A drone's 18 mm boom, a tube with a 0.5 mm wall, is gripped between two blocks near the hub's edge; this is the lower block. Measured from the boom's axis, it rests on a 1.5 mm hub plate whose face lies 11 mm below. That plate has a round-ended slot, 7.2 x 3.2 mm, directly under the axis and long across the boom. Two M3 screws, 12.5 mm either side of the axis, come up through the plate and this block into the upper one, and pull about 670 N each. The boom presses on the pair with up to 65 N. The plate's tongue is 36 mm wide here. 900 are needed a year, for outdoor use.

The block has to grip a thin tube without crushing it, and stay put while the screws are started from below. Glass-filled nylon, injection moulded, is stiff enough for the screws' pull and pays for its mould at 900 a year.

The block is 10 mm along the boom and 35 mm across. It stops 0.125 mm short of the axis, so with a matching upper half the screws close a 0.25 mm gap. Then the ends meet and the squeeze on the tube stops growing. The seat's mouths are chamfered to let the boom in.

A 7 x 3 mm key, 1.2 mm high, drops into the plate's slot and stays below its far face. Two pockets in the back, 3 mm deep, thin the heavy corners beside the seat, which would otherwise sink. The sides have 1 degree of draft toward the back.

CAD program (build123d, mm):

```python
"""Clamp. Lower half of the boom clamp, keyed into the hub plate under it.
Drawn upside down: the boom's axis is x, at z = 0, and the plate's face is at z = 11."""

import math
from build123d import *

M3_CLEAR = 3.2
DRAFT, CORE_DRAFT = 1.0, 0.7
EDGE, LEAD_IN = 0.3, 0.5
BOOM_D = 18.0
BOOM_L = 378.0
HUB_GAP = 22.0
CLAMP_L, CLAMP_W, CLAMP_SCREW_Y, CLAMP_CORNER = 10.0, 35.0, 12.5, 3.5
CLAMP_SPLIT = 0.25  # the screws squeeze the boom by this gap, and then the halves' ends meet
CLAMP_KEY = (7.0, 3.0)
CLAMP_KEY_H = 1.2
CLAMP_CORE_Y, CLAMP_CORE, CLAMP_CORE_DEPTH = 7.0, (6.0, 2.4), 3.0


def lean(height, angle=DRAFT):
    return height * math.tan(math.radians(angle))


def core_pin(diameter, tip_z, root_z):
    """What a tapered pin of the mould leaves: a hole of this diameter at its tip."""
    with BuildPart() as pin:
        with BuildSketch(Plane.XZ):
            Polygon((0, tip_z), (diameter / 2, tip_z), (diameter / 2 + lean(abs(root_z - tip_z), CORE_DRAFT), root_z), (0, root_z), align=None)
        revolve(axis=Axis.Z)
    return pin.part


def boom_seat():
    """The boom's room in a clamp, with a lead-in at each mouth."""
    side = [(CLAMP_L / 2 - LEAD_IN, BOOM_D / 2), (CLAMP_L / 2 + LEAD_IN, BOOM_D / 2 + 2 * LEAD_IN), (BOOM_L, BOOM_D / 2 + 2 * LEAD_IN), (BOOM_L, 0)]
    with BuildPart() as seat:
        with BuildSketch():
            Polygon(*side[::-1], *[(-x, r) for x, r in side], align=None)
        revolve(axis=Axis.X)
    return seat.part


CLAMP_BACK = Plane.XY.offset(HUB_GAP / 2)


def clamp_half(gap=CLAMP_SPLIT):
    """Half a boom clamp about the boom's axis, x. Its back bears on the hub plate all round both screws."""
    seat, pin = boom_seat(), core_pin(M3_CLEAR, gap / 2, HUB_GAP / 2)
    with BuildPart() as half:
        with BuildSketch(Plane.XY.offset(gap / 2)):
            RectangleRounded(CLAMP_L, CLAMP_W, CLAMP_CORNER)
        extrude(amount=(HUB_GAP - gap) / 2, taper=DRAFT)
        add(seat, mode=Mode.SUBTRACT)
        with GridLocations(0, 2 * CLAMP_SCREW_Y, 1, 2):
            add(pin, mode=Mode.SUBTRACT)
        with BuildSketch(CLAMP_BACK):
            with GridLocations(0, 2 * CLAMP_CORE_Y, 1, 2):
                SlotOverall(*CLAMP_CORE)
        extrude(amount=-CLAMP_CORE_DEPTH, taper=DRAFT, mode=Mode.SUBTRACT)
    return half.part


def plate_key():
    """The key on a clamp's back, which enters a slot of the lower plate."""
    with BuildPart() as key:
        with BuildSketch(CLAMP_BACK):
            SlotOverall(*CLAMP_KEY, rotation=90)
        extrude(amount=CLAMP_KEY_H, taper=DRAFT)
        chamfer(key.edges().group_by(Axis.Z)[-1], EDGE)
    return key.part


with BuildPart() as clamp:
    add(clamp_half())
    add(plate_key())

result = clamp.part
```
